At the undriven end of a robot's main track, a toothed pulley turns with its shaft and passes up to 14 N m from the belt to it. The belt is 76.2 mm wide, of H profile with 12.7 mm pitch, and needs 23 teeth here; its V guide is 10 mm wide at the foot, 6 at the crest and 6 high. Measured outward from the shim that the pulley bears on, the guide runs at 35.4 mm, and fixed bearing blocks leave room from -1.1 to 71.9. The shaft is 12 mm with a 4 mm key, and carries an aluminium hexagon hub, 19 mm across flats, from 39.7 to 72.7. Mud and rain reach everything; 40 a year, with no money for moulds.

Forty a year without a mould points to printing, and ASA stands weather. The pulley is printed upright, so that each tooth lies whole within the layers. Only the guide's groove needs support.

The 14 N m should not go through a keyway in plastic. The pulley has a hexagonal socket, 19.3 mm across flats and 31.5 deep, into which the hub is bonded. The rest of the bore is 12.2 mm with a loose keyway, so the key passes through without bearing.

The width of 70.8 mm leaves 1.1 mm to the block at each side, and puts the guide exactly in the middle. Its groove has 0.4 mm of play.

Five through holes of 22 mm lighten the body. They leave about 3 mm to the hexagon's corners, 3 mm under the groove and 8 mm between each other.

The model, in CadQuery:

```python
"""Idler pulley."""

from math import cos, pi, radians, tan
import cadquery as cq

PITCH = 12.7
SMALL_TEETH = 23
SMALL_R = SMALL_TEETH * PITCH / 2 / pi
CORD = 0.7
TOOTH_H, TOOTH_TIP, TOOTH_FLANK = 2.3, 4.4, 20
MAIN_RIB = (10, 6, 6)
RIB_PLAY = 0.4
FRAME_T = 4
INNER_X = 57
OUTER_X = 140
TRACK_X0 = INNER_X + FRAME_T
TRACK_W = OUTER_X - TRACK_X0
TRACK_MID = TRACK_X0 + TRACK_W / 2
FLANGE_T = 1
SHIM_T = 1
AXLE_COLLAR_T = 2.1
HUB_X = TRACK_X0 + FLANGE_T + AXLE_COLLAR_T
BLOCK_T = 3
AXLE_D = 12
AXLE_KEY = 4
PULLEY_HUB_AF, PULLEY_HUB_L, PULLEY_BOSS = 19, 33, (17, 1)
KEYWAY = {2: 1, 3: 1.4, 4: 1.8}
LEAD_IN = 0.4


def keyed_bore(d, key, length, play=0):
    """A hub's bore with its keyway to DIN 6885, toward +x."""
    r = (d + play) / 2
    depth = d / 2 + KEYWAY[key]
    bore = (
        cq.Workplane("XZ")
        .polyline([(0, 0), (r + LEAD_IN, 0), (r, LEAD_IN), (r, length), (0, length)])
        .close()
        .revolve(360, (0, 0, 0), (0, 1, 0))
    )
    keyway = cq.Workplane("XY").center(depth / 2, 0).rect(depth, key + play).extrude(length)
    return bore.union(keyway)


def pulley_blank(teeth, width):
    """Grooves for the belt's teeth; one lies along +x."""
    r, depth, flank = teeth * PITCH / 2 / pi - CORD, TOOTH_H + 0.5, tan(radians(TOOTH_FLANK))
    floor = TOOTH_TIP / 2 + 0.15
    mouth = floor + (depth + 1) * flank
    groove = (
        cq.Workplane("XY")
        .polyline([(-depth, -floor), (1, -mouth), (1, mouth), (-depth, floor)])
        .close()
        .extrude(width)
        .val()
    )
    grooves = cq.Workplane("XY").polarArray(r, 0, 360, teeth).eachpoint(lambda loc: groove.moved(loc))
    return cq.Workplane("XY").circle(r).extrude(width).cut(grooves)


def rib_section(pitch_r, rib, middle=0, play=0):
    """A belt's guide, or with play its groove, as it lies on a pulley toward -x."""
    foot, crest, high = rib
    r, flare = pitch_r - CORD, (foot - crest) / 2 / high
    half = [(-r - 0.5, foot / 2 + 0.5 * flare + play), (high + play - r, crest / 2 + play * (1 - flare))]
    points = [(x, middle - z) for x, z in half] + [(x, middle + z) for x, z in half[::-1]]
    return cq.Workplane("XZ").polyline(points).close()


def small_pulley(width, rib, rib_z, hub_seat):
    rib_groove = rib_section(SMALL_R, rib, rib_z, RIB_PLAY).revolve(360, (0, 0, 0), (0, 1, 0))
    holes = cq.Workplane("XY").polarArray(25.5, 36, 360, 5).circle(22 / 2).extrude(width)
    seat = (
        cq.Workplane("XY")
        .workplane(offset=width - hub_seat)
        .polygon(6, (PULLEY_HUB_AF + 0.3) / cos(radians(30)))
        .extrude(hub_seat)
    )
    return (
        pulley_blank(SMALL_TEETH, width)
        .cut(rib_groove)
        .cut(holes)
        .cut(keyed_bore(AXLE_D, AXLE_KEY, width, 0.2))
        .cut(seat)
    )


IDLER_X = HUB_X + SHIM_T
PULLEY_END = OUTER_X - BLOCK_T - 1.1
MAIN_HUB_X = OUTER_X - FLANGE_T - 0.2 - PULLEY_BOSS[1] - PULLEY_HUB_L
BOND = 0.4
x0 = IDLER_X

result = small_pulley(PULLEY_END - x0, MAIN_RIB, TRACK_MID - x0, PULLEY_END - MAIN_HUB_X + BOND)
```
